Rear shield of a servo motor, also the room for its encoder. z runs rearward from the joint face; x and y start at the shaft axis, seen from behind.
- Motor body: 125 mm H7 bore; four M6 screws, 142 mm circle, 30° off horizontal.
- Bearing 25 × 52 × 15, front at z 10, clamped by an M56 × 1 ring. It takes 470 N radially, 685 N rearward.
- Brake, 100 mm across, 23 N m: back at z 4 on a 0.3 mm shim; three M5 screws from behind, 80 mm circle, one straight below the axis.
- Lead sockets 20 × 5.5 at y 53.5 and 9 × 5.5 at y 44.5 pass through.
- Encoder spring: M3 at x ±39.5, y ±9, z 24. One M4 earth screw.
- Connectors on a face at y 70, z 29: x -17.5, 22 mm port, M4 on a 32 mm square; x 24.5, 14 mm port, M3 on a 20 mm square.
- Cover at z 49: M4 at (±33.3, 50), (±32, -37.5).
- IP65. 5,000 a year.

One casting carries bearing, brake and encoder, so their seats can share an axis: spigot, brake seat, M56 thread and bearing bore are all turned in one chucking. It is gravity die-cast in A356, because the metal under the connector face is 11 mm thick and must be sound where O-rings seal.

The bearing sits in a 52.02 mm bore against a 3 mm shoulder at z 25, which takes the rearward push. The boss round it has a 4.5 mm wall. The thread's relief ends 0.3 mm behind the bearing's front face, so the clamping ring bears on the bearing and not on the casting.

The brake is screwed to a web 4.7 mm thick. A window of 26 × 18.8 mm in the web lets both sockets through, the brake's with the brake and the winding's as the motor closes. Threads in the connector face are drilled 9 mm deep, plus the drill's point, and stop at least 1.4 mm short of the encoder's room, so coolant can't follow a screw inward.

The model, in build123d:

```python
"""Rear housing."""

from math import acos, cos, radians, sin, tan
from build123d import *

SIDE = 140
HOUSING_END_AT = 176
STOCK = 1.5  # on machined faces of the casting
LEAD_IN = 0.5
SLIP = 0.08  # in slip fits
REGISTER_FIT = 0.01  # off the spigot, H7/h6
CORE_DRILL = {3: 2.5, 4: 3.3, 5: 4.2, 6: 5, 8: 6.8, 10: 8.5}
CLEARANCE = {3: 3.4, 4: 4.5, 5: 5.5, 6: 6.6, 10: 11}
DRILL_POINT = 140
POINT = 0.5 / tan(radians(DRILL_POINT / 2))  # the point's length for each mm of diameter
FLANGE_DRAFT = 2
TIE_CIRCLE = 142
TIE_ANGLE = 30
TIE_SCREW = 6
SPIGOT_H, SPIGOT_WALL = 8, 4.5
REAR_REGISTER = 125
GROOVE_W = 3
GROOVE_DEPTH = 1.5
GROOVE_FROM = 2.5
STEP_IN = 46
STEP_RADIUS = 11.5  # the plate follows the motor body's stepped-in corners
REAR_BEARING = (25, 52, 15)  # 6205, fixed
REAR_BEARING_AT = 186
BEARING_PLAY = 0.02
RETAINER_D = 56
RETAINER_RELIEF_D, RETAINER_RELIEF_W = 56.4, 2
HUB_AT = 144
DISC_T = 4.4
LEAF_T = 0.9
BRAKE_GAP = 0.3
BRAKE_D = 100
BRAKE_L = 26
BRAKE_AT = HUB_AT + 2 * DISC_T + LEAF_T + BRAKE_GAP
BRAKE_CIRCLE = 80
BRAKE_SCREW = 5
SHIM_T = 0.3  # picked from 0.1 to 0.5 to set the gap
PLATE_T, BODY_L = 8, 49
PAD_W, PAD_STOCK = 77, 2
BODY_D, BODY_DRAFT = 110, 1.2
CHAMBER_D, CHAMBER_W, CHAMBER_TOP, CHAMBER_DRAFT = 101, 58, 59, 2
WEB_FRONT, WEB_BACK = 2, 9
BRAKE_SEAT = BRAKE_AT + BRAKE_L + SHIM_T - HOUSING_END_AT
REAR_SEAT = REAR_BEARING_AT - HOUSING_END_AT
RETAINER_ROOM = REAR_SEAT + 0.3  # deeper than the bearing's face, so that the ring bears on the bearing only
SPIGOT_BORE = 117
REAR_BOSS_D, REAR_BOSS_END, REAR_STOP_D = 61, 28, 46
WINDOW_W = 26
WINDOW_FROM = 38.5
WINDOW_TO = 57.3
WINDOW_CORNER = 3
POST_X, POST_Y, POST_D, POST_END, EARTH_POST_END, SPOT_FACE = 39.5, 9, 9, 24, 32, 10
EARTH_X = -20
EARTH_Y = 28
EARTH_SCREW = 4
COVER_SCREW, COVER_HOLES = 4, [(33.3, 50), (-33.3, 50), (-32, -37.5), (32, -37.5)]
BLIND = {3: (7, 8.5), 4: (9.5, 12)}  # thread and drill depth
CONNECTOR_AT = 205
POWER_X = 17.5
POWER_SCREW = 4
POWER_SQUARE = 32
POWER_PORT = 22
SIGNAL_X = -24.5
SIGNAL_SCREW = 3
SIGNAL_SQUARE = 20
SIGNAL_PORT = 14
PORT_DEPTH, PAD_BLIND = 14, (7.5, 9)  # the pad's threads stop short of the chamber
ARM_SCREW = 3
UP = (Align.CENTER, Align.CENTER, Align.MIN)
DOWN = (Align.CENTER, Align.CENTER, Align.MAX)


def polar(radius, angle):
    return radius * cos(radians(angle)), radius * sin(radians(angle))


def turned(x, y, angle):
    c, s = polar(1, angle)
    return x * c - y * s, x * s + y * c


def square(side):
    return [(x * side / 2, y * side / 2) for x, y in ((1, 1), (-1, 1), (-1, -1), (1, -1))]


SIDE_TIES = [polar(TIE_CIRCLE / 2, a) for a in (TIE_ANGLE, 180 - TIE_ANGLE, 180 + TIE_ANGLE, -TIE_ANGLE)]
BRAKE_HOLES = [polar(BRAKE_CIRCLE / 2, a) for a in (30, 150, 270)]
POST_HOLES = [(x * POST_X, y * POST_Y) for x, y in square(2)]
EARTH_HOLES = [(EARTH_X, EARTH_Y)]
POSTS = [(POST_HOLES, POST_END, ARM_SCREW), (EARTH_HOLES, EARTH_POST_END, EARTH_SCREW)]


def rounded(corners):
    """Start, middle and end of the arc at each corner of a closed outline; a sharp corner has no middle."""
    points, turns = [Vector(*c[:2]) for c in corners], []
    for k, corner in enumerate(corners):
        here = points[k]
        if len(corner) == 2:
            turns.append((here, None, here))
            continue
        back, on = (points[k - 1] - here).normalized(), (points[(k + 1) % len(points)] - here).normalized()
        half, radius = acos(back.dot(on)) / 2, corner[2]
        turns.append((here + back * radius / tan(half), here + (back + on).normalized() * (radius / sin(half) - radius), here + on * radius / tan(half)))
    return turns


def outline(corners, plane=Plane.XY):
    """A sketch through corners (x, y) or (x, y, radius)."""
    with BuildSketch(plane) as sketch:
        with BuildLine():
            turns = rounded(corners)
            for (start, middle, end), following in zip(turns, turns[1:] + turns[:1]):
                if middle is not None:
                    ThreePointArc(start, middle, end)
                Line(end, following[0])
        make_face()
    return sketch.sketch


def section(corners):
    """Half a section (r, z) of a round piece."""
    return outline(corners, Plane.XZ)


def drilled(d, depth, thread_d=None, thread=0):
    """A blind hole below z = 0 that ends in the drill's point, with its thread if it has one."""
    mouth = [(thread_d / 2, 0), (thread_d / 2, -thread), (d / 2, -thread)] if thread else [(d / 2, 0)]
    with BuildPart() as hole:
        revolve(section([(0, 0), *mouth, (d / 2, -depth), (0, -depth - POINT * d)]), Axis.Z)
    return hole.part


def tapped(d, thread, depth):
    return drilled(CORE_DRILL[d], depth, d, thread)


def spigot_waste(register, face, way):
    """What the lathe takes off round a spigot that stands on `face` and points along `way`."""
    r, floor = (register - REGISTER_FIT) / 2, register / 2 - GROOVE_DEPTH
    steps = [(SIDE, 0), (r, 0), (r, GROOVE_FROM), (floor, GROOVE_FROM), (floor, GROOVE_FROM + GROOVE_W), (r, GROOVE_FROM + GROOVE_W),
             (r, SPIGOT_H - LEAD_IN), (r - LEAD_IN, SPIGOT_H), (r - 2 * SPIGOT_WALL, SPIGOT_H), (r - 2 * SPIGOT_WALL, SPIGOT_H + 2), (SIDE, SPIGOT_H + 2)]
    return section([(x, face + way * z) for x, z in steps])


def cross(edge):
    """The corners of a square with stepped-in corners; `edge` is the top arm's face, from right to left."""
    quarter = [(STEP_IN, STEP_IN, STEP_RADIUS), *edge]
    return [(*turned(x, y, angle), radius) for angle in (0, 90, 180, 270) for x, y, radius in quarter]


def body_outline(inset, top, corner):
    """The rear housing's body: a drum with the connector pad on it."""
    with BuildSketch() as sketch:
        Circle(BODY_D / 2 - inset)
        Rectangle(PAD_W - 2 * inset, top, align=(Align.CENTER, Align.MIN))
        fillet(sketch.vertices().filter_by_position(Axis.Y, 10, top - 1), 5)
        fillet(sketch.vertices().group_by(Axis.Y)[-1], corner)
    return sketch.sketch


def chamber_outline(d=CHAMBER_D, width=CHAMBER_W, top=CHAMBER_TOP, boss=5):
    """The room round the encoder, with the bosses of the cover's screws standing in it."""
    with BuildSketch() as sketch:
        Circle(d / 2)
        Rectangle(width, top, align=(Align.CENTER, Align.MIN))
        with Locations(*COVER_HOLES[2:]):
            Circle(boss, mode=Mode.SUBTRACT)
        corners = [v for v in sketch.vertices() if abs(v.Y) > 10]
        fillet(corners, 3)
    return sketch.sketch


def window_outline(inset=0):
    with BuildSketch() as sketch:
        with Locations((0, (WINDOW_FROM + WINDOW_TO) / 2)):
            RectangleRounded(WINDOW_W - 2 * inset, WINDOW_TO - WINDOW_FROM - 2 * inset, WINDOW_CORNER - inset)
    return sketch.sketch


def window_room():
    with BuildPart() as room:
        extrude(Plane.XY.offset(WEB_BACK + 2) * window_outline(), amount=WEB_FRONT - WEB_BACK - 3.5, taper=2)
    return room.part


def chamber_room(depth):
    with BuildPart() as room:
        extrude(chamber_outline(), amount=depth)
        draft(room.faces().filter_by(Axis.Z, reverse=True), Plane.XY, CHAMBER_DRAFT)
        fillet(room.edges().group_by(Axis.Z)[-1], 1.5)
    return room.part


def rear_casting():
    """The rear shield and encoder chamber as they leave the die, parted at the joint face's stock."""
    spigot, bore, stop, boss = REAR_REGISTER / 2, REAR_BEARING[1] / 2, REAR_STOP_D / 2 - STOCK, REAR_BOSS_D / 2
    rim, floor, end = -SPIGOT_H - STOCK, REAR_SEAT + REAR_BEARING[2] - STOCK, BODY_L + STOCK
    plate = cross([(STEP_IN, SIDE / 2, 1), (-STEP_IN, SIDE / 2, 1)])
    plate[1:3] = [(x, y + PAD_STOCK + 0.5, r) for x, y, r in plate[1:3]]  # the top is milled with the pad
    with BuildPart() as casting:
        extrude(outline(plate, Plane.XY.offset(-STOCK)), amount=PLATE_T + STOCK, dir=(0, 0, 1), taper=FLANGE_DRAFT)
        extrude(Plane.XY.offset(PLATE_T) * body_outline(0, SIDE / 2 + PAD_STOCK, 2.5), amount=end - PLATE_T, taper=BODY_DRAFT)
        revolve(section([(0, rim), (spigot + STOCK, rim), (spigot + STOCK + 0.3, -STOCK, 1.5), (spigot + STOCK + 2, -STOCK), (spigot + STOCK + 2, 0), (0, 0)]), Axis.Z)
        with Locations(Location((0, 0, end), (0, 180, 0))):
            add(chamber_room(end - WEB_BACK), mode=Mode.SUBTRACT)
        # Bearing boss, with posts for the torque arm and the earth screw
        revolve(section([(0, WEB_BACK - 1), (boss + 3, WEB_BACK - 1), (boss + 3, WEB_BACK), (boss + 0.8, WEB_BACK, 1.5), (boss, REAR_BOSS_END, 1), (0, REAR_BOSS_END)]), Axis.Z)
        for holes, top, _ in POSTS:
            with Locations(*[(x, y, WEB_BACK - 1) for x, y in holes]):
                Cone(POST_D / 2 + 1, POST_D / 2, top + STOCK - WEB_BACK + 1, align=UP)
        # The brake's room and the cored bearing seat
        revolve(section([
            (0, rim), (SPIGOT_BORE / 2 - STOCK + 0.4, rim), (SPIGOT_BORE / 2 - STOCK - 0.2, WEB_FRONT, 1.5), (bore - 1.1, WEB_FRONT), (bore - 2, floor, 1.5),
            (stop + 0.3, floor), (stop, REAR_BOSS_END + 1), (0, REAR_BOSS_END + 1)]), Axis.Z, mode=Mode.SUBTRACT)
        # Window for the sockets of stator and brake
        add(window_room(), mode=Mode.SUBTRACT)
    return casting.part


PAD = Plane((0, SIDE / 2, CONNECTOR_AT - HOUSING_END_AT), x_dir=(-1, 0, 0), z_dir=(0, 1, 0))
POWER_HOLES = [(POWER_X + x, y) for x, y in square(POWER_SQUARE)]
SIGNAL_HOLES = [(SIGNAL_X + x, y) for x, y in square(SIGNAL_SQUARE)]

bore, pilot, thread, relief = (REAR_BEARING[1] + BEARING_PLAY) / 2, (BRAKE_D + SLIP) / 2, RETAINER_D / 2, RETAINER_RELIEF_D / 2
shoulder, run_out = REAR_SEAT + REAR_BEARING[2], RETAINER_ROOM - RETAINER_RELIEF_W
with BuildPart() as rear:
    add(rear_casting())
    revolve(spigot_waste(REAR_REGISTER, 0, -1), Axis.Z, mode=Mode.SUBTRACT)
    # The spigot's bore, the brake's pilot, the retainer's thread and the bearing seat
    revolve(section([
        (0, -SPIGOT_H), (SPIGOT_BORE / 2 + LEAD_IN, -SPIGOT_H), (SPIGOT_BORE / 2, LEAD_IN - SPIGOT_H), (SPIGOT_BORE / 2, WEB_FRONT), (pilot + LEAD_IN, WEB_FRONT),
        (pilot, WEB_FRONT + LEAD_IN), (pilot, BRAKE_SEAT), (thread, BRAKE_SEAT), (thread, run_out), (relief, run_out), (relief, RETAINER_ROOM),
        (bore + LEAD_IN, RETAINER_ROOM), (bore, RETAINER_ROOM + LEAD_IN), (bore, shoulder), (REAR_STOP_D / 2, shoulder), (REAR_STOP_D / 2, REAR_BOSS_END),
        (0, REAR_BOSS_END)]), Axis.Z, mode=Mode.SUBTRACT)
    # The cover's face and the holes from the rear
    with Locations((0, 0, BODY_L)):
        Box(2 * SIDE, 2 * SIDE, 2, align=UP, mode=Mode.SUBTRACT)
        with Locations(*COVER_HOLES):
            add(tapped(COVER_SCREW, *BLIND[COVER_SCREW]), mode=Mode.SUBTRACT)
    for holes, top, d in POSTS:
        with Locations(*[(x, y, top) for x, y in holes]):
            Cylinder(SPOT_FACE / 2, STOCK, align=UP, mode=Mode.SUBTRACT)
            add(tapped(d, *BLIND[d]), mode=Mode.SUBTRACT)
    for holes, d in ((SIDE_TIES, TIE_SCREW), (BRAKE_HOLES, BRAKE_SCREW)):
        with Locations(*[(x, y, WEB_BACK) for x, y in holes]):
            Cylinder(CLEARANCE[d] / 2, WEB_BACK, align=DOWN, mode=Mode.SUBTRACT)
    # The pad, with a port and four threads for each connector
    with Locations(PAD):
        Box(SIDE, SIDE, 2 * PAD_STOCK, align=UP, mode=Mode.SUBTRACT)
        for x, port, holes, d in ((POWER_X, POWER_PORT, POWER_HOLES, POWER_SCREW), (SIGNAL_X, SIGNAL_PORT, SIGNAL_HOLES, SIGNAL_SCREW)):
            with Locations((x, 0)):
                add(drilled(port, PORT_DEPTH), mode=Mode.SUBTRACT)
                Cone(port / 2, port / 2 + LEAD_IN, LEAD_IN, align=DOWN, mode=Mode.SUBTRACT)
            with Locations(*holes):
                add(tapped(d, *PAD_BLIND), mode=Mode.SUBTRACT)

result = rear.part
```
